Job: keep splashes (IP54) out of a robot joint, between the end of its cast housing and a plastic cap.

The housing is a round barrel, 143 mm outside with a 4 mm wall, cut off at 13° from square. The seal lies on that cut face. The cap stands on its own metal posts, which fix the gap between it and the housing at 2 mm all round; posts and castings vary by a few tenths. The screws are there to hold the cap to the posts and shouldn't have to fight the seal.

The cap comes off for service, and the seal should then stay on the housing. Nothing may show outside the barrel or hang into it, where wires run. Each arm has three such joints, so 1,500 a year.

A gap that varies by tenths, closed with little force, calls for soft foam. It is die cut flat from sheet with adhesive on one side, so it stays on the housing.

The foam is 3 mm thick when free. In the 2 mm gap it is squeezed by a third, and still by about a fifth where the gap grows to 2.4 mm.

A round barrel cut at 13° shows an oval face, so the ring is an oval stretched by 1/cos 13° = 1.026. Its outside measures 145.9 × 142.2 mm, 0.4 mm inside the barrel's edge on the short axis, so it doesn't show. Its inside follows the barrel's bore. That leaves a ring about 3.6 mm wide.

The model, in CadQuery:

```python
"""Large cap gasket."""

from math import cos, radians
import cadquery as cq

CAST_WALL, SLANT = 4, 13
GASKET_FREE = 3
barrel_d = 143

outer_r = barrel_d / 2 - 0.4
inner_r = barrel_d / 2 - CAST_WALL

result = (
    cq.Workplane("XY")
    .ellipse(outer_r / cos(radians(SLANT)), outer_r)
    .ellipse(inner_r / cos(radians(SLANT)), inner_r)
    .extrude(GASKET_FREE)
)
```
